Please design the lower half of a reaction wheel's sealed case. Heights are from its underside, radii from the spin axis.

- Bearing post: pilot 69.97 mm across and 2.5 long, flange seat at height 12, four M4 screws on a circle of 83 mm.
- Rotor: sweeps a radius of 128 down to height 47; inside the post, its shaft reaches down to height 10.
- Cover: bore 268.3 mm, flange seat at height 28, eight M4 screws on a circle of 286. This joint must be gas-tight.
- Stand below: four M5 screws on a circle of 268.
- Driver board: M3 screws at 90 x 50 mm, its centre 82 from the axis. It sheds its heat downward.
- An M12 x 1 receptacle and, opposite, an M5 pumping port, both radial at height 18.5.

The wheel weighs about 10 kg and sees 15 g. It is pumped out on the ground, with air outside. Four a year.

Nearly every interface is round and shares one axis, so I turn the base from a 6061-T6 disc, 296 mm across and 41 high, then drill it. Cut from solid, it has no seam to leak.

The floor is 12 mm thick, and 9 under the post's pilot, where the shaft's end turns 1 mm above it. Taken as 9 mm throughout, one bar of air gives 0.75 x 0.1 x (126/9)² = 15 MPa. The floor also spreads the board's heat. Screw holes in it are blind, so none bypasses the seal; the deepest leaves 2.4 mm.

Up to the cover's seat the rim is 22 mm thick, from radius 126 to 148. That takes the cover's threads from above, the stand's from below, and the two radial ports. Above it a spigot of 267.4 mm enters the cover with 0.45 mm to spare all round. Its groove, 4 mm wide with a floor of 263.5 mm, leaves 2.4 mm for a 3 mm O-ring: a squeeze of a fifth. The ring, not the spigot, centres the cover; in screw holes of 4.5 mm it can still sit 0.25 mm off, which leaves a squeeze of 12% on the slack side. The spigot ends at height 41, 6 mm under the rotor.

The part in FreeCAD (millimetres):

```python
"""Wheel base."""

import math

import FreeCAD as App
import Part
from FreeCAD import Vector

PITCH = {3: 0.5, 4: 0.7, 5: 0.8, 8: 1.25, 12: 1.0, 20: 1.5}  # M12 and M20 are the fine threads of receptacles
WHEEL_R, WHEEL_FLOOR, WHEEL_LEDGE, WHEEL_RIM, WHEEL_SPIGOT_R, WHEEL_ROOM_R = 148, 12, 28, 41, 133.7, 126
WHEEL_BOLT_R, WHEEL_COVER_SCREW_R, WHEEL_SEAL_Z, SEAL_R = 134, 143, 35, 133.25
POST_PILOT_R = 35
POST_SCREW_R = 41.5
WHEEL_PLUG_Z = 18.5
WHEEL_BOARD_Y = 82
BOARD_SCREW = (45, 25)
UP, DOWN = Vector(0, 0, 1), Vector(0, 0, -1)


def four(u, v):
    return [(a * u, b * v) for a in (-1, 1) for b in (-1, 1)]


def spots(places, pattern):
    return [(u + a, v + b) for u, v in places for a, b in pattern]


def polar(radius, count, start):
    """Evenly spaced places on a circle, the first at the angle start."""
    angles = [math.radians(start + i * 360 / count) for i in range(count)]
    return [(radius * math.cos(a), radius * math.sin(a)) for a in angles]


def upright(points):
    """An outline in the XZ plane."""
    corners = [Vector(x, 0, z) for x, z in points]
    return Part.Face(Part.makePolygon(corners + corners[:1]))


def tapped(place, into, d, depth, drilled=None):
    """A blind thread from place in the direction into, with its core hole."""
    thread = Part.makeCylinder(d / 2, depth + 1, place - into, into)  # starts 1 mm clear of the surface
    core = Part.makeCylinder((d - PITCH[d]) / 2, drilled or depth + 3 * PITCH[d], place, into)
    return thread.fuse(core)


BOARD_SCREWS = four(*BOARD_SCREW)

seal = SEAL_R - 1.5
section = upright([(0, 0), (WHEEL_R, 0), (WHEEL_R, WHEEL_LEDGE), (WHEEL_SPIGOT_R, WHEEL_LEDGE), (WHEEL_SPIGOT_R, WHEEL_SEAL_Z - 2), (seal, WHEEL_SEAL_Z - 2), (seal, WHEEL_SEAL_Z + 2),
                   (WHEEL_SPIGOT_R, WHEEL_SEAL_Z + 2), (WHEEL_SPIGOT_R, WHEEL_RIM - 1.5), (WHEEL_SPIGOT_R - 0.7, WHEEL_RIM), (WHEEL_ROOM_R, WHEEL_RIM), (WHEEL_ROOM_R, WHEEL_FLOOR),
                   (POST_PILOT_R, WHEEL_FLOOR), (POST_PILOT_R, WHEEL_FLOOR - 3), (0, WHEEL_FLOOR - 3)])
base = section.revolve(Vector(0, 0, 0), UP, 360)

holes = [tapped(Vector(x, y, WHEEL_LEDGE), DOWN, 4, 10) for x, y in polar(WHEEL_COVER_SCREW_R, 8, 22.5)]
holes += [tapped(Vector(x, y, 0), UP, 5, 10) for x, y in polar(WHEEL_BOLT_R, 4, 45)]
# blind, so that no hole passes the seal by
holes += [tapped(Vector(x, y, WHEEL_FLOOR), DOWN, 4, 7.5) for x, y in polar(POST_SCREW_R, 4, 45)]
holes += [tapped(Vector(x, y, WHEEL_FLOOR), DOWN, 3, 7) for x, y in spots([(0, WHEEL_BOARD_Y)], BOARD_SCREWS)]
for side, d in ((1, 12), (-1, 5)):  # the receptacle, and the plug of the port through which the wheel is pumped out
    holes.append(tapped(Vector(0, side * WHEEL_R, WHEEL_PLUG_Z), Vector(0, -side, 0), d, 10, WHEEL_R - WHEEL_ROOM_R + 1))

result = base.cut(holes)
Part.show(result)
```
